- Front cover of a robot's shoulder, at the height where people touch it.
- Positions in mm from the floor at the robot's centre (x sideways, y rearward, z up).
- It hangs on a metal frame whose front face is at y 14; 3.5 mm screws come through it from behind at x ±66, z 732.
- Side covers start at x ±97. The tray behind starts at y 45.
- A column about 192 wide rises into it from below, up to z 590.
- A neck cover runs down its front to z 693, with lower corners R12.6. It is 106 wide at y 18 and narrows from there by 1° a side toward front and rear.
- Gaps between visible parts: 0.4.
- Load: hands and light bumps only. Wiped daily.
- Quantity: 2,000 a year.

No load passes through this cover; it has to look right against its neighbours. A PC-ABS moulding with 2.5 mm walls does that, painted for the visible face.

It is drawn forward out of the mould, so the openings for column and neck and both screw bosses share that direction. The bosses run from the frame's face at y 14 to the front wall. They are 7 mm across at the tip, twice the screw, which is enough in PC-ABS. At 7.7 mm, and cored 23 mm deep with a square end, they would have a ring 2.9 mm thick at the root, more than the wall, and about 3 mm of plastic ahead of the hole, which could sink visibly behind the paint. At 7 mm the ring is 2.6 mm thick. A groove 2 mm wide round each root thins the wall there to 1.7 mm, and the hole runs on to a sloping end that leaves the same 1.7 mm.

With the screws coming from behind, none shows in front.

The opening's sides follow the neck at 0.4 mm: they are 106.8 mm apart at y 18 and close in by 1° a side both ways. Sides with a single draft of 0.7° toward the front, 107.3 mm apart at y 18, would stand off by 0.9 mm at the lower end, 0.7 at y 18 and 1.5 at the tray. The inner mould half shapes the sides ahead of y 18, and the outer half those behind it. Where the wall crosses from one to the other, an undercut of 0.04 mm is left, which springs out of the mould. The tray's opening carries on from these sides. Its designer is asked to make it 105.9 mm wide at y 45, closing in by 1° a side toward the rear, or a step of 1.1 mm shows at the seam.

At each side the wall steps down to a lip 1.7 mm thick that reaches to x 104 under the side cover. It closes the view through the 0.4 mm seam, and backs the side cover after 0.2 mm when someone leans on that. A push on the chest moves the lip away from the side cover, so there it doesn't keep the skins level.

Where the lip overlaps its own wall, the plastic is 4.4 mm thick, so the overlap is only 2 mm wide. At 3.7 mm it could sink visibly along the seam: a ball of 3.8 mm would fit inside the plastic there. At 2 mm the largest is 2.7 mm, close to the wall's 2.5, and the joint is still thicker than the lip.

CAD program (build123d, mm):

```python
"""Chest."""

import math
from functools import cache
from build123d import *

X = Vector(1, 0, 0)
Y = Vector(0, 1, 0)
SIDES = (1, -1)
FAR = 1200
WALL = 2.5
SEAM = 0.4  # gap between two shells
LIP, LIP_GAP, STEP = 1.7, 0.2, 2  # the lip that lies under the next shell, and its overlap with its own wall
ROOT_WALL = 1.7  # what is left of the wall round a boss's root and ahead of its hole
DRAFT = math.tan(math.radians(1))
CORE_DRAFT = math.tan(math.radians(0.7))
LEAN, SPINE_AT = 7, (45, 200)  # the column's middle line: degrees forward, through y, z
COLUMN = [(215, 91, 15, 71, 12), (300, 92, 0, 62, 12), (400, 93.5, -17, 53, 12), (500, 95, -33, 50, 12), (590, 96, -44, 56, 12)]
COLUMN_BOW = 800
SHOULDER = [(5, 558), (-35, 562), (-54, 580), (-57, 615), (-48, 655), (-30, 700), (-6, 748), (18, 774), (55, 785), (120, 787), (185, 787),
            (214, 781), (223, 760), (204, 718), (160, 655), (110, 603), (60, 570)]
SHOULDER_SEAM = 97
SHOULDER_LIP = 104
SHOULDER_EDGE = 131
SHOULDER_CROWN = (170, 745), 0.07, 0.066
TRAY_Y = 45
CHEST_SCREW = 66, 732  # x, z
PIVOT = Vector(0, 18, 876)
NECK_HALF = 53
TONGUE_Z = 693
TONGUE_R = 14
FRAME_Y = (14, 194)


def spine(z):
    """The y of the column's middle line at height z."""
    return SPINE_AT[0] - (z - SPINE_AT[1]) * math.tan(math.radians(LEAN))


def block(x=(-FAR, FAR), y=(-FAR, FAR), z=(-FAR, FAR)):
    return Solid.make_box(*(abs(b - a) for a, b in (x, y, z)), Plane((min(x), min(y), min(z))))


def across(points, half=FAR):
    """A side outline (y, z), drawn out along x."""
    return Solid.extrude(Face(Wire.make_polygon([(-half, *p) for p in points])), X * 2 * half)


def peg(at, way, d, length, taper=0.0):
    plane = Plane(origin=at, z_dir=way)
    return Solid.make_cone(d / 2, d / 2 + taper * length, length, plane) if taper else Solid.make_cylinder(d / 2, length, plane)


def rounded(plane, width, low, high, r):
    """A rounded rectangle, centred in x and from low to high in y of the plane."""
    wire = Wire.make_rect(width, high - low, Plane((0, (low + high) / 2, 0)))
    return plane * Face(wire).fillet_2d(r, wire.vertices()).outer_wire()


def tapered(plane, width, low, high, r, length, taper=0.0):
    """The same outline drawn out from the plane; it grows by taper a side."""
    g = taper * abs(length)
    return Solid.make_loft([rounded(plane, width, low, high, r), rounded(plane.offset(length), width + 2 * g, low - g, high + g, max(r + g, 0.5))], ruled=True)


def boss(at, way, screw, length=40):
    return peg(at, way, 2 * screw, length, CORE_DRAFT)


def pilot(at, way, screw, depth):
    """The cored hole for a thread-forming screw."""
    return peg(Vector(at) - way, way, 0.82 * screw, depth + 1, -CORE_DRAFT * 0.75)


def faired(points, count=56):
    """Even steps along the smooth closed curve through the points."""
    curve = Edge.make_spline([Vector(p) for p in points], periodic=True)
    return [tuple(curve @ (k / count))[:2] for k in range(count)]


def inset(points, t):
    """A closed, clockwise outline, moved in by t."""
    out = []
    for a, p, b in zip(points[-1:] + points[:-1], points, points[1:] + points[:1]):
        way = ((Vector(p) - Vector(a)).normalized() + (Vector(b) - Vector(p)).normalized()).normalized()
        out.append((p[0] + t * way.Y, p[1] - t * way.X))
    return out


def shrunk(points, about, in_y, in_z):
    return [(about[0] + (y - about[0]) * in_y, about[1] + (z - about[1]) * in_z) for y, z in points]


def ring(x, points, lean=0.0):
    """The closed curve through a side outline, at x; lean turns its plane about the upright through the pivot."""
    return Wire([Edge.make_spline([Vector(x + lean * (y - PIVOT.Y), y, z) for y, z in points], periodic=True, parameters=list(range(len(points) + 1)))])


def crowned(outline, crown, f, t=0.0):
    """The side outline at the share f of the half width, moved in by t."""
    return inset(shrunk(faired(outline), crown[0], 1 - crown[1] * f * f, 1 - crown[2] * f * f), t)


def plan(z, half, front, back, r, bow, mid, lean=math.radians(2)):
    """A level section: bowed front and back, round corners, and sides that lean in from the parting at mid."""
    edges = []
    for y, s in ((front, 1), (back, -1)):
        cx = half - r
        for _ in range(4):
            cy = abs(y - mid) - bow + math.sqrt((bow - r) ** 2 - cx * cx)
            cx = half - cy * math.tan(lean) - r / math.cos(lean)
        top = math.acos(cx / (bow - r))
        side = [(half, 0), *((cx + r * math.cos(a), cy + r * math.sin(a)) for a in (lean, (lean + top) / 2, top))]
        p = [Vector(-s * u, mid - s * v, z) for u, v in (*side, (0, abs(y - mid)), *((-u, v) for u, v in side[::-1]))]
        edges += [Edge.make_line(*p[:2]), *(Edge.make_three_point_arc(*p[k:k + 3]) for k in (1, 3, 5)), Edge.make_line(*p[7:])]
    return Wire(edges)


@cache
def shoulder_form(t=0.0):
    return Solid.make_loft([ring(f * SHOULDER_EDGE, crowned(SHOULDER, SHOULDER_CROWN, f, t)) for f in (-1.05, -0.5, 0, 0.5, 1.05)])


def band(half):
    return block(x=(-half, half))


@cache
def with_lips(form, seam, lip, depth, band=band):
    """The middle of a form, stepped down to a lip at each seam. depth: 0 is its outside, 1 the room within."""
    half, end = seam - SEAM / 2 - depth * STEP, lip + depth * 12
    return (form(depth * WALL) & band(half)) + (form(WALL + LIP_GAP + depth * LIP) & band(end))


def column_section(row, t, slope=0.0):
    z, half, front, back, r = row
    side, drop = t * math.cos(slope), t * math.sin(slope)
    return plan(z - drop, half - side, front + side, back - side, r - side, COLUMN_BOW, spine(z - drop))


@cache
def column_form(t=0.0):
    top = COLUMN[-1]
    return Solid.make_loft([column_section(row, t) for row in (*COLUMN[:-1], (top[0] + 4 * abs(t), *top[1:]))])


def neck_opening(t=0.0):
    """The tongue's outline, seen from the front. Its sides follow the neck's, which close in toward front and rear."""
    side = [(NECK_HALF + SEAM / 2 - t - DRAFT * abs(y - PIVOT.Y), y) for y in (-80, PIVOT.Y, 80)]
    between = Solid.extrude(Face(Wire.make_polygon([*side, *((-x, y) for x, y in side[::-1])])), Vector(0, 0, FAR))
    return tapered(Plane.XZ.offset(-62), 2 * (NECK_HALF + SEAM - t) + 1.2, TONGUE_Z - 1.2 + t, 960, TONGUE_R - t, 130, -CORE_DRAFT) & between


def shoulder_middle(depth):
    return with_lips(shoulder_form, SHOULDER_SEAM, SHOULDER_LIP, depth)


def chest_zone(grow=0.0):
    return across([(-100, 500), (-100, 820), (TRAY_Y - SEAM / 2 + grow, 820), (TRAY_Y - SEAM / 2 + grow, 640), (-29 + grow, 600), (-29 + grow, 500)])


screws = [Vector(s * CHEST_SCREW[0], FRAME_Y[0], CHEST_SCREW[1]) for s in SIDES]
grooves = [peg(at, -Y, 12.2, 30, -CORE_DRAFT) & shoulder_form(ROOT_WALL) for at in screws]  # round the bosses' roots, against sink marks
with BuildPart() as chest:
    add(shoulder_middle(0) & chest_zone())
    add((shoulder_middle(1) + grooves).cut(*(boss(at, -Y, 3.5) for at in screws)), mode=Mode.SUBTRACT)
    add([column_form(-SEAM), neck_opening(-SEAM / 2)], mode=Mode.SUBTRACT)
    add([pilot(at, -Y, 3.5, 30) & shoulder_form(ROOT_WALL) for at in screws], mode=Mode.SUBTRACT)  # each ends along the wall's slope

result = chest.part
```
